- Purpose: lead a robot's cables through its hollow elbow drive, and carry the joint's encoder ring at the rear.
- Datum: the reducer's output face; distances run backward from it.
- It turns with the output, whose bore is Ø32, opened to Ø40.4 for the first 3 mm. The next link is bolted over this face and has an Ø32 hole.
- A hollow motor shaft, bore Ø33, spins round it at up to 2,700 rpm.
- Encoder ring: bore 30, from 200.6 to 204.6 mm. It must run true for a 20-bit reading.
- Ball bearing 30 × 37 × 4, held in the motor's rear cap, from 205.1 to 209.1 mm. At 210.1 mm the cap's hole narrows to Ø28.
- The cable bundle is Ø23; it twists and rubs lightly.
- Dry, up to about 90 °C. 300 needed a year.

A 23 mm bundle has to pass inside a 33 mm spinning bore. A bore of 26 and an outside of 31.6 leave the cables 1.5 mm all round, a 2.8 mm wall, and 0.7 mm to the shaft.

Bearing drag and rubbing cables load the tube lightly, so 6061-T6 is strong enough. It is turned from tube and left bare.

At the front an Ø40 collar, 3 mm thick, fills the output's counterbore flush. The next link covers it, so the tube can't creep out even if its adhesive fails. Behind the collar only 8 mm fits the Ø32 bore closely; the rest is relieved, and slides in easily.

At the rear the outside steps down to Ø29.98. Ring and bearing share this seat, so the ring runs true beside its support. The step stops the ring at 200.6 mm. The tube ends at 209.6, just short of the cap's narrow hole. Both ends of the bore are chamfered for the cables.

The model, in build123d:

```python
"""Elbow cable tube. z = 0 is the drive's mounting face; the reducer's output face, the datum, is at z = 74, and distances from it run toward -z."""

import math
from collections import namedtuple
from dataclasses import dataclass
from build123d import *

PITCH = {3: 0.5, 4: 0.7, 5: 0.8, 6: 1, 8: 1.25, 10: 1.5, 12: 1.75}
SLIP = 0.04
CLOSE = 0.02
SHRINK = 0.1
SPRING_ROOM = 2
SEAL_ROOM = (1.5, 2.5)
LEAD_IN, BREAK = 0.5, 0.3  # chamfers
BOARD = 1.6
Bearing = namedtuple("Bearing", "name bore outside width")
SnapRing = namedtuple("SnapRing", "thickness wall groove groove_width")  # series SW on shafts and SB in bores: without lugs, for thin bearings
Bolts = namedtuple("Bolts", "count size length circle dowel")
Rear = namedtuple("Rear", "brake brake_length disc circle screw lead lead_at board board_hole grip")  # the brake's screws and the posts share one circle
LARGE_REAR = Rear(brake=96, brake_length=28, disc=74, circle=88, screw=4, lead=9, lead_at=44.5, board=104, board_hole=34, grip=28)
READER_POST = 7
CAP_FLANGE = 2.5
ENCODER_RING = 4
SINK_BACK = 11.5
SINK_POST = 5
GAP_PAD_GAP = 2.5


@dataclass(frozen=True)
class Drive:
    """The sizes of one motor and its reducer."""

    name: str
    # motor
    stator: float
    stack: float
    rotor: float
    barrel: float
    nose: float  # from the mounting face back to the stator's room
    bearing: Bearing
    shaft_seal: tuple  # outside, width
    rear: Rear
    screw: int  # of the rear carrier
    spring: float  # the thickness of the wave spring's strip
    # reducer
    flange: float
    plate: float  # the flange between seat and reducer
    rim: float
    body: float
    output: float
    length: float
    pilot: float
    mount: Bolts
    dowel_in: float  # how far the dowel stands into the link; a wrist drive's ends short of the cap's screw behind it
    tie: tuple  # size and length of the three screws that make one unit of reducer and motor
    out: Bolts
    deck: float  # the next link's thickness under the output screws
    tube: tuple  # outside, bore
    seam_seal: tuple  # bore, outside
    gap: float
    # strain-wave drives only
    spline: float = 0  # pitch diameter of the flexspline
    nose_seal: tuple = ()  # bore, outside
    tube_bearing: Bearing = None
    snap_ring: SnapRing = None
    bore_ring: SnapRing = None

    @property
    def mains(self):
        """Whether the motor is fed from the cabinet's 320 V link."""
        return self.rear.board == LARGE_REAR.board

    @property
    def stator_seat(self):
        return self.stator - SHRINK

    @property
    def stator_at(self):
        return -self.nose - 3

    @property
    def tail(self):
        return self.stator_at - self.stack - 6

    @property
    def back(self):
        return self.tail - self.bearing.width

    @property
    def rear_seat(self):
        """The shaft's shoulder for the rear bearing."""
        return self.back + 2 + SPRING_ROOM + self.bearing.width

    @property
    def race(self):
        """The bore of the face of a bearing's outer ring."""
        return self.bearing.outside - 0.32 * (self.bearing.outside - self.bearing.bore)

    @property
    def carrier_bore(self):
        return math.floor(self.race - 1.5)

    @property
    def brake_end(self):
        return self.back - self.rear.brake_length

    @property
    def reader_at(self):
        return self.brake_end - READER_POST

    @property
    def reader_back(self):
        return self.reader_at - BOARD

    @property
    def board_post(self):
        return SINK_POST if not self.mains else 12 if self.spline else 10

    @property
    def board_at(self):
        return self.reader_back - (CAP_FLANGE * bool(self.spline) if self.mains else SINK_BACK) - self.board_post

    @property
    def neck_end(self):
        """Where a bearing cap takes its grommet."""
        return self.board_at + GAP_PAD_GAP * (not self.mains)

    @property
    def bearing_face(self):
        """Where the front bearing meets the case's shoulder."""
        return -self.nose + self.bearing.width

    @property
    def seal_at(self):
        return self.bearing_face + SEAL_ROOM[bool(self.snap_ring)]

    @property
    def face(self):
        return self.plate + self.length

    @property
    def deck_back(self):
        """The cast back of the next link's deck."""
        return self.face + self.deck + 2

    @property
    def shank(self):
        """The cable tube's diameter behind its seat."""
        return self.tube[0] - (0.4 if self.spline else 2)

    @property
    def ring_bore(self):
        """Of the joint encoder's ring."""
        return self.tube_bearing.bore if self.spline else self.shank - 1

    @property
    def wave(self):
        return self.plate + 3, self.plate + 3 + round(self.spline / 5)

    @property
    def cup(self):
        """Where the flexspline's cup has its floor."""
        return self.face - self.out.length + self.deck - self.out.size - 1

    @property
    def pilot_at(self):
        """Where the output's pilot begins; it enters the next link before the dowel does."""
        return self.face - self.out.dowel

    @property
    def dowel_length(self):
        """Of the dowel that runs from the reducer's case into the link."""
        return 2 * math.ceil((self.dowel_in + 3.5 * self.mount.dowel) / 2)

    @property
    def dowel_out(self):
        return self.out.dowel - 1.5

    @property
    def ring(self):
        """The thickness of the casting behind the seat."""
        return self.mount.length - self.plate - self.rim + self.mount.size + 2


ELBOW = Drive("Elbow", 115, 58, 72, 132, 10, Bearing("6908", 40, 62, 12), (52, 7), LARGE_REAR, 4, 0.75,
              190, 10, 16, 156, 132, 64, 140, Bolts(12, 8, 40, 174, 6), 9, (5, 25), Bolts(12, 10, 30, 104, 8), 14, (32, 26), (192, 206), 2,
              127, (37, 47), Bearing("6706", 30, 37, 4), SnapRing(1.5, 2.3, 39, 1.6), SnapRing(1.5, 2.3, 63.2, 1.6))
GEAR_BACK = -34
TUBE_STOP = 20
Bore = namedtuple("Bore", "what plane steps")


def chamfered(profile):
    """The corners (diameter, z) of a turned profile, in which a third number asks for a chamfer."""
    corners = []
    for before, corner, after in zip(profile[-1:] + profile[:-1], profile, profile[1:] + profile[:1]):
        for d, z, *_ in (before, after) if len(corner) > 2 else ():
            share = corner[2] / math.hypot((d - corner[0]) / 2, z - corner[1])
            corners.append((corner[0] + (d - corner[0]) * share, corner[1] + (z - corner[1]) * share))
        if len(corner) == 2:
            corners.append(corner)
    return corners


def half_section(profile):
    return Face(Wire.make_polygon([(d / 2, 0, z) for d, z in chamfered(profile)]))


def round_body(profile, plane=Plane.XY):
    return plane.location * Solid.revolve(half_section(profile), 360, Axis.Z)


def ring_profile(outside, bore, z0, z1, *chamfer):
    return [(d, z, *chamfer) for d, z in ((bore, z0), (outside, z0), (outside, z1), (bore, z1))]


def pitch_of(holes):
    return holes.fine or PITCH.get(holes.d, 0)


def drilled_depth(holes):
    """How deep the drill's full diameter goes."""
    return holes.depth + {"tap": 2.5 * pitch_of(holes), "ream": 0.5}.get(holes.kind, 0)


def drilled_size(holes):
    return round(holes.d - {"tap": pitch_of(holes), "ream": 0.2}.get(holes.kind, 0) + 0.001, 1)


def hole_profile(holes):
    if holes.kind == "flat":
        return ring_profile(holes.d, 0, 0, holes.depth)
    d, core, deep = holes.d, drilled_size(holes), drilled_depth(holes)
    mouth = [(0, 1), (holes.sink + 2, 1), (d, (d - holes.sink) / 2)] if holes.sink else [(0, 1), (d, 1)]
    step = [(d, -holes.depth), (core, -holes.depth)] if deep > holes.depth else []
    return [*mouth, *step, (core, -deep), (0, -deep - core / 2 / math.tan(math.radians(holes.point / 2)))]


def places(holes, lift=0):
    return [holes.plane.location * Pos(x, y, lift) for x, y in holes.spots]


def bore_profile(bore):
    profile, top = [(0, 1)], 1
    for d, depth, fits in bore.steps:
        profile += [(d + 2 * LEAD_IN, top), (d + 2 * LEAD_IN, min(top, 0)), (d, min(top, 0) - LEAD_IN)][top < 0:] if fits else [(d, top)]
        profile.append((d, top := -depth))
    return [*profile, (0, top)]


def cut(*features):
    """Takes holes and bores out of the part that is being built."""
    tools = []
    for feature in features:
        if isinstance(feature, Bore):
            tools.append(round_body(bore_profile(feature), feature.plane))
        else:
            tool = round_body(hole_profile(feature))
            tools += [at * tool for at in places(feature)]
    if tools:
        add(tools, mode=Mode.SUBTRACT)


Turned = namedtuple("Turned", "profile holes")
C = LEAD_IN


def joint_ring_at(d):
    return d.reader_back - 1 if d.spline else GEAR_BACK - 3


def tube_bearing_at(d):
    return joint_ring_at(d) - ENCODER_RING - 0.5


def cable_tube(d):
    """Bonded into the output, up to its collar; shields the harness, and carries the joint encoder's ring. On a strain-wave drive, such as the elbow's, a bearing holds it beside that ring."""
    (size, bore), ring = d.tube, joint_ring_at(d)
    if d.spline:
        seat = [(size + 8, d.face, BREAK), (size + 8, d.face - 3), (size - SLIP, d.face - 3), (size - SLIP, d.face - 11), (d.shank, d.face - 12)]
        end = tube_bearing_at(d) - d.tube_bearing.width - 0.5
    else:
        stop, end = d.face - TUBE_STOP, ring - ENCODER_RING - 1
        seat = [(size - SLIP, d.face, C), (size - SLIP, stop), (size + 3, stop), (size + 3, stop - 3, BREAK), (d.shank, stop - 3)]
    return Turned([(bore, d.face, 0.8), *seat, (d.shank, ring), (d.ring_bore - CLOSE, ring), (d.ring_bore - CLOSE, end, BREAK), (bore, end, 0.4)], [])


piece = cable_tube(ELBOW)

with BuildPart() as part:
    revolve(half_section(piece.profile), Axis.Z)
    cut(*piece.holes)

result = part.part
```
